- Cross wall in the welded frame of a floor sweeper, between the sweeping roller in front and the litter bin behind. Litter up to a 66 mm can flies through it.
- Datum: centre line at floor level, x across, z up.
- Side walls: 3 mm steel, inner faces at x ±226. Electronics tray: underside at z 385. A 25 mm cross tube lies behind the wall at z 40 to 65.
- Bin mouth: x ±170, from z 96 up. The roller hood's roof is at z 180.
- A foam ring sits on the front face; its inside is x ±171, z 97 to 231.
- Roller lift: two 3 mm eye plates at x −52 and −68, z 375, carry up to 450 N, 30 mm ahead of the wall.
- Two 190 g contactors: M4 feet at x 30 and 76, z 309 and 361.
- Cables cross near both upper corners, on each side through an oblong rubber grommet made for a 48 × 30 mm hole.
- Dust and damp; 2,000 a year.

The wall is flat and everything on it is a hole or a slot, so I laser-cut it from 3 mm S235 and bend nothing. It measures 458 × 345 mm over its tabs, 452 mm between the side walls, and fills the space from the cross tube's underside to the tray.

The litter window is 336 × 82 mm. Its sides and sill stand 2 mm inside the bin's mouth, so the steel, not the bin's edge, meets the litter. Its top is level with the hood's roof, and a 66 mm can has 16 mm to spare in height. Corners of radius 8 avoid sharp notches.

Two tabs a side, 25 mm high, enter the side walls and locate the plate for welding. The eye plates stand in slots of 3.2 × 10.2 mm, so their position needs no jig. The contactors are light, so M4 threads tapped straight into the 3 mm sheet hold them. Two 48 × 30 mm openings at x ±162 pass the cables. It is powder coated with the frame.

CAD program (CadQuery, mm):

```python
"""Bulkhead."""

import cadquery as cq

SIDES = (1, -1)  # left, right


def on_y(y):
    """Workplane with the axes x, z; it faces the nose."""
    return cq.Workplane("XZ", origin=(0, y, 0))


INLET_HALF, INLET_Z = 170, 96
RUNNER_TOP = 65
CROSS_TUBE = 25
SIDE_X = 226
PLATE = 3
SIDE_OUT = SIDE_X + PLATE
BULKHEAD_Y, FRAME_BOTTOM = 105, RUNNER_TOP - CROSS_TUBE
TRAY_Z = 385
BULKHEAD_WAYS = [(side * 162, 326) for side in SIDES]
TAB_PLAY = 0.2
BULKHEAD_TABS = [(165, 190), (352, 377)]
TUNNEL_TOP = 180
ACTUATOR_X = -60
ACTUATOR_TOP = 375
CONTACTORS = [(30, 335), (76, 335)]
CONTACTOR_FEET = [(0, -26), (0, 26)]
LARGE_WAY = (48, 30)
WAY_RADIUS = 8

LUG_GAP, LUG_TENON = 6.5, 10


def lug_tabs(across):
    return [(ACTUATOR_X + side * (LUG_GAP + PLATE / 2), across) for side in SIDES]


def contactor_screws():
    return [(x + u, z + v) for x, z in CONTACTORS for u, v in CONTACTOR_FEET]


wall = (
    on_y(BULKHEAD_Y)
    .center(0, (FRAME_BOTTOM + TRAY_Z) / 2)
    .rect(2 * SIDE_X, TRAY_Z - FRAME_BOTTOM)
    .extrude(-PLATE)
)
for low, high in BULKHEAD_TABS:
    wall = wall.union(
        on_y(BULKHEAD_Y)
        .center(0, (low + high) / 2)
        .rect(2 * SIDE_OUT, high - low)
        .extrude(-PLATE)
    )

lug_slots = (
    on_y(BULKHEAD_Y)
    .pushPoints(lug_tabs(ACTUATOR_TOP))
    .rect(PLATE + TAB_PLAY, LUG_TENON + TAB_PLAY)
    .extrude(-PLATE)
)
screw_holes = (
    on_y(BULKHEAD_Y)
    .pushPoints(contactor_screws())
    .circle(4 / 2)
    .extrude(-PLATE)
)
inlet = (
    on_y(BULKHEAD_Y)
    .center(0, (INLET_Z + 2 + TUNNEL_TOP) / 2)
    .rect(2 * (INLET_HALF - 2), TUNNEL_TOP - INLET_Z - 2)
    .extrude(-PLATE)
    .edges("|Y")
    .fillet(8)
)
wall = wall.cut(lug_slots).cut(screw_holes).cut(inlet)

for x, z in BULKHEAD_WAYS:
    wall = wall.cut(
        on_y(BULKHEAD_Y)
        .center(x, z)
        .rect(*LARGE_WAY)
        .extrude(-PLATE)
        .edges("|Y")
        .fillet(WAY_RADIUS)
    )

result = wall
```
